Grease from a robot joint's gear must not reach the motor and brake behind it. A fixed wall with a shaft seal is needed between them.

Datum: the floor of a recess in the motor's carrier, z toward the gear.

- Recess: 114.04 mm diameter, 2.3 mm deep.
- Shaft: 38 mm, running at up to 4,000 rpm.
- Bought lip seal: 38 × 50 × 7 mm.
- Gear: a fixed steel diaphragm faces the wall at z = 2.5; inside a radius of 40 mm the gear is open as far as the wave generator, at z = 13.8.
- Motor windings begin at z = −2.2.
- Load: none but the seal's friction and its press fit.
- Quantity: 300 a year.

Only 2.5 mm lies between the recess floor and the diaphragm, while the seal is 7 mm wide. The wall is therefore a thin disc, and the seal sits in a hub that reaches forward into the open middle of the gear.

The disc is 114 mm across and 1.5 mm thick, which leaves 1 mm to the diaphragm. It carries no load worth a thicker one. It is bonded into the recess all round, so the joint is also the seal and no screws are needed.

The hub has a 3 mm wall and ends at z = 8.5, 5.3 mm before the wave generator. It holds the seal over its full width. Behind the seal, the disc runs in to a 40 mm hole. This makes a stop for pressing, and clears the shaft by 1 mm.

I turn it from 6061 bar in two chuckings.

CAD program (build123d, mm):

```python
"""Medium seal plate. Here z runs from the gear toward the motor, against the brief's z, and the recess floor lies at z = 46.8."""

from math import cos, radians, sin, tan
from types import SimpleNamespace
from build123d import *

FLANK = 10
BEARING_WIDTH = 7
SPIGOT = 3
REAR_WALL = 9
WAVE_HEIGHT = 1.6
SEAL_PLATE_T, SEAL_PLATE_BACK = 1.5, 0.8  # the wall between the gear's grease and the motor
TUBE_BEARING_WIDTH = 4
READING_GAP = 1.4
LEAD_ANGLE = 35
SPACER_ANGLES = (75, 180, 285)
BRAKE_SCREW_ANGLES = (110, 225, 325)


def polar(radius, angles):
    return [(radius * cos(radians(a)), radius * sin(radians(a))) for a in angles]


def circle_of(radius, count, start=0):
    return polar(radius, [start + 360 * k / count for k in range(count)])


class Size(SimpleNamespace):
    """One size of joint: the sizes given, and the heights, radii and hole places that follow from them."""

    def __init__(s, **sizes):
        super().__init__(**sizes)
        s.rim_root = s.rim + (s.rim_r - s.neck_r) * tan(radians(FLANK))
        s.throat_r, s.end_wall = s.bore_r - s.wall, 2 * s.wall
        s.carrier_z = s.flange + s.gear_length
        s.seat_z = s.carrier_z + s.carrier_flange
        s.stack_z = s.carrier_z + 3 + s.winding
        s.wall_z = s.stack_z + s.stack + s.winding + 2
        s.brake_z = s.wall_z + REAR_WALL
        s.board_z = s.brake_z + s.spacer
        s.brake_top = s.board_z - 11
        s.shaft_end = s.brake_top + TUBE_BEARING_WIDTH
        s.ring_z, s.ring_top = s.shaft_end + 2, s.board_z - READING_GAP
        s.bearing_z = s.flange + SPIGOT - BEARING_WIDTH
        s.washer_z, s.rear_z = s.bearing_z - WAVE_HEIGHT, s.brake_z - BEARING_WIDTH
        s.cam_z = s.flange + 6
        s.groove_z = s.flange + 7
        s.pilot_r = s.gear_circle - 4
        s.plate_r, s.plate_z = s.pilot_r - 2, s.carrier_z + SEAL_PLATE_BACK
        s.shaft_seal_z = s.plate_z - SEAL_PLATE_T - s.shaft_seal[1]
        s.carrier_screws, s.carrier_pin = polar(s.gear_circle, (90, 270)), [(s.gear_circle, 0)]
        s.gear_holes = circle_of(s.gear_circle, s.screws, 180 / s.screws)
        s.flange_holes = circle_of(s.flange_circle, s.screws, 180 / s.screws)
        s.brake_holes = polar(s.brake_r - 4, BRAKE_SCREW_ANGLES)
        s.spacer_holes = polar(s.spacer_r, SPACER_ANGLES)
        s.lead_hole = polar(s.lead_r, [LEAD_ANGLE])


MEDIUM = Size(name="Medium", r=73, gap=7, cross=118, branch=93, wall=5, crotch=4, crown=46, ledge=15, step_r=58,
              rim_r=59, neck_r=55, bore_r=50, rim=3.2, clamp_m=4, clamp_seat=10, clamp_screw=20, clamp_r=65,
              flange=13, flange_m=5, flange_circle=46, flange_seat=7, flange_screw=12, screws=20,
              gear=32, pitch_r=40.6, race_r=53, roller=6, ring_length=22, gear_r=68, gear_length=33, brim=3.5, cam=14, seal=4, gear_m=4, gear_circle=63, gear_screw=45,
              motor=85, stack=26, winding=5.5, stator_bore=63, rotor_bore=51, slots=18, carrier_flange=5, carrier_r=52, lead_r=36.5, lead_d=9,
              journal=30, land=38, shaft_seal=(50, 7), shaft_bore=24, tube=20, tube_bore=17, tube_bearing=27, brake_r=36, spacer=30, spacer_r=47, output_ring=27.5, motor_ring=31.5,
              board_r=54, board_hole=13, cap_cut=44, cap_top=71, opening=48, rated=281, peak=433, speed=150, amps=21, gauge=14, brake_watts=10, wave=0.5)


def outline(points, plane=Plane.XY, corner=0):
    """A closed outline. A third number is the radius of an arc that ends at that point, positive if it runs clockwise."""
    with BuildSketch(plane) as sketch:
        with BuildLine():
            for a, b in zip(points, [*points[1:], points[0]]):
                RadiusArc(a[:2], b[:2], b[2]) if len(b) > 2 else Line(a[:2], b[:2])
        make_face()
        if corner:
            fillet(sketch.vertices(), corner)
    return sketch.sketch


def turn(profile, plane=Plane.XY, mode=Mode.ADD):
    """Revolves a half section (radius, height) about the plane's normal."""
    revolve(outline(profile, Plane(plane.origin, plane.x_dir, -plane.y_dir)), Axis(plane.origin, plane.z_dir), mode=mode)


def seal_plate_profile(s):
    """Shuts the grease in: bonded into the carrier all round, 1 clear of the flexspline's diaphragm, with a hub for the shaft seal."""
    seat, front, web = s.shaft_seal[0] / 2, s.shaft_seal_z, s.plate_z - SEAL_PLATE_T
    return [(seat + 0.4, front), (seat + 3, front), (seat + 3, web), (s.plate_r, web), (s.plate_r, s.plate_z - 0.3), (s.plate_r - 0.3, s.plate_z),
            (s.land / 2 + 1, s.plate_z), (s.land / 2 + 1, web), (seat, web), (seat, front + 0.6)]


profile = seal_plate_profile(MEDIUM)

with BuildPart() as part:
    turn(profile)

result = part.part
```
